Needed: 80 a year, two for each panel-washing carriage. Each carries a small gearmotor out beyond the carriage's upper beam, in line with the roller that it drives.

Datum: the slot's centreline on top of the beam, straight above the roller's axis; x along the beam, y outward.

- The beam is 20 wide. Two 3 mm pins stand up from it at x = -10 and 10, and an M4 nut sits in the slot between them.
- The motor's bracket is 30 wide and lies against the underside. It has four M3 threads on a 16 mm square centred at y = 59, and ends at y = 73.
- The shaft coupling, at y = 27, accepts 0.8 mm out of line.
- Motor 0.1 kg; stall torque 0.18 N m about y.
- Spray, outdoors.

Everything it joins lies in one plane, so the arm is a flat plate: 3 mm 5052, laser-cut and tumbled. It is 30 mm wide to match the bracket, and 83 mm long, from the beam's inner edge to the bracket's end.

Alignment decides the holes. One M4 screw in a slot would let the arm swing, so two 3.2 mm holes fit over the pins and the screw only clamps. With 0.1 mm of play at each pin, 10 mm from the middle, the arm can turn by 0.01 rad. At the coupling that is 0.27 mm, plus 0.1 mm of side play: about 0.4 mm of the 0.8 mm allowed, which leaves the rest for the bracket.

Stall torque twists the plate with 180 N mm. On a 30 x 3 mm section that is 3 x 180 / (30 x 9) = 2 MPa. Four 3.4 mm holes take the bracket's screws.

The model, in CadQuery:

```python
"""Motor arm. Carries a roller motor beyond the upper beam, whose slot is the x axis. Two pins hold it in line with its roller."""

import cadquery as cq

BEAM = 20
BEAM_Y = 180
FRAME_PIN_CLEAR = 3.2
PLATE = 3
M3_CLEAR = 3.4
M4_CLEAR = 4.5
ARM_W, ARM_END, ARM_HOLES, ARM_HOLE_Y = 30, 253, 16, 239
ARM_PINS = 20

arm = (
    cq.Workplane("XY", origin=(0, -BEAM / 2, 0))
    .box(ARM_W, ARM_END - BEAM_Y + BEAM / 2, PLATE, centered=(True, False, False))
    .edges("|Z")
    .fillet(2)
)
holes = (
    cq.Workplane("XY")
    .circle(M4_CLEAR / 2)
    .pushPoints([(-ARM_PINS / 2, 0), (ARM_PINS / 2, 0)])
    .circle(FRAME_PIN_CLEAR / 2)
    .extrude(PLATE)
)
motor_holes = (
    cq.Workplane("XY", origin=(0, ARM_HOLE_Y - BEAM_Y, 0))
    .rarray(ARM_HOLES, ARM_HOLES, 2, 2)
    .circle(M3_CLEAR / 2)
    .extrude(PLATE)
)

result = arm.cut(holes).cut(motor_holes)
```
